- Fixed bearing post on which a tractor's handlebar swivels and locks.
- Datum: swivel axis; z from the top face of the body's 8 mm top plate; 0° to the rear (+y), angles anticlockwise from above.
- Top plate: 80.4 mm hole, six M8 threads on a 140 mm circle, with 0° midway between two of them, and a 10 mm hole for the sensor at 52 mm radius and 180°.
- A 60 mm journal turns in two flanged bushes, 66 mm outside and 25 long, pressed in from z 50 and from z -35.
- A 12 mm lock pin drops from above at 52 mm radius. It must lock at 0°, 30° and 60° to each side, 90° and 180°.
- A guide sleeve of 24 mm on the same radius turns with the pin, above z 50. It must meet a stop at -60° and at 180°.
- An 8 mm sensor from below must see the pin at 180°.
- Load: 400 N at 1.62 m, downward or sideways.
- Outdoors; 25 a year.

Down or sideways, the load is 648 N m. Downward it tilts the journal: with the bushes' middles 60 mm apart, each takes 10.8 kN, or 7 MPa on its projected area. The part is round about one axis, so it is turned from S355 and then drilled.

An 80 mm column carries a 66 mm bore for both bushes, and its lower end centres in the top plate. A flange of 160 x 12 takes the six screws.

At the top, a disc 8 mm thick has seven 12.2 mm lock holes. Sideways the pin presses with 648 N m / 52 mm = 12.5 kN, which is 130 MPa on the hole's wall. The disc is 126 mm across, so the M8 screw heads just pass its rim from above.

The end stops are 12 mm dowels. Each is pressed through both disc and flange, so the two hold it 30 mm apart against tilting. An 8 mm hole in the flange, under the 180° lock hole, takes the sensor.

The part in build123d (millimetres):

```python
"""Mast foot."""

from math import asin, cos, degrees, radians, sin
from build123d import *

CLEAR = {3: 3.4, 4: 4.5, 5: 5.5, 6: 6.6, 8: 9, 10: 11, 12: 13.5, 14: 15.5}  # clearance holes
TOP_Z = 810
MAST_D = 80
FOOT_D, FOOT_T, FOOT_PCD, FOOT_BELOW, INDEX_DISC_D, INDEX_Z, INDEX_T = 160, 12, 140, 35, 126, 860, 8
INDEX_R = 52
INDEX_D = 12
INDEX_SLEEVE_D = 24
INDEX_ANGLES = (-60, -30, 0, 30, 60, 90, 180)
OFFSET, SWIVEL = INDEX_ANGLES[0], INDEX_ANGLES[-1]
SWIVEL_STOP = (12, 60)


def polar(r, angle):
    return r * cos(radians(angle)), r * sin(radians(angle))


def ring_of(pcd, count, start=0):
    return [polar(pcd / 2, start + 360 * k / count) for k in range(count)]


def outline(points, corner=0, plane=Plane.XY):
    """A polygon as a sketch, with rounded corners."""
    if sum(a[0] * b[1] - a[1] * b[0] for a, b in zip(points, [*points[1:], points[0]])) < 0:
        points = points[::-1]
    with BuildSketch(plane) as sketch:
        Polygon(*points, align=None)
        if corner:
            fillet(sketch.vertices(), corner)
    return sketch.sketch


def half_section(*points):
    """Radius and height, to revolve about z."""
    return outline(list(points), plane=Plane.XZ)


def circles(spots, d, plane=Plane.XY):
    with BuildSketch(plane) as sketch:
        with Locations(*spots):
            Circle(d / 2)
    return sketch.sketch


FOOT_SPOTS = ring_of(FOOT_PCD, 6)
INDEX_SPOTS = [polar(INDEX_R, 90 + a) for a in INDEX_ANGLES]
STOP_ANGLE = 2 * degrees(asin((INDEX_SLEEVE_D + SWIVEL_STOP[0]) / 4 / INDEX_R))
SWIVEL_STOPS = [polar(INDEX_R, 90 + OFFSET - STOP_ANGLE), polar(INDEX_R, 90 + SWIVEL + STOP_ANGLE)]
CUT = Mode.SUBTRACT
BUSH_OD = 66

r, top = MAST_D / 2, INDEX_Z - TOP_Z
with BuildPart() as part:
    revolve(half_section((BUSH_OD / 2 + 0.5, -FOOT_BELOW), (r - 1, -FOOT_BELOW), (r, 1 - FOOT_BELOW), (r, 0), (FOOT_D / 2, 0), (FOOT_D / 2, FOOT_T - 1),
                         (FOOT_D / 2 - 1, FOOT_T), (r, FOOT_T), (r, top - INDEX_T), (INDEX_DISC_D / 2, top - INDEX_T), (INDEX_DISC_D / 2, top - 0.5),
                         (INDEX_DISC_D / 2 - 0.5, top), (BUSH_OD / 2 + 0.5, top), (BUSH_OD / 2, top - 0.5), (BUSH_OD / 2, 0.5 - FOOT_BELOW)), Axis.Z)
    extrude(circles(FOOT_SPOTS, CLEAR[8]), FOOT_T, mode=CUT)
    extrude(circles(INDEX_SPOTS, INDEX_D + 0.2, Plane.XY.offset(top)), -INDEX_T, mode=CUT)
    extrude(circles(SWIVEL_STOPS, SWIVEL_STOP[0] - 0.02), top, mode=CUT)
    extrude(circles(INDEX_SPOTS[-1:], 8), FOOT_T, mode=CUT)  # a sensor sees the pin in the last hole

result = part.part
```
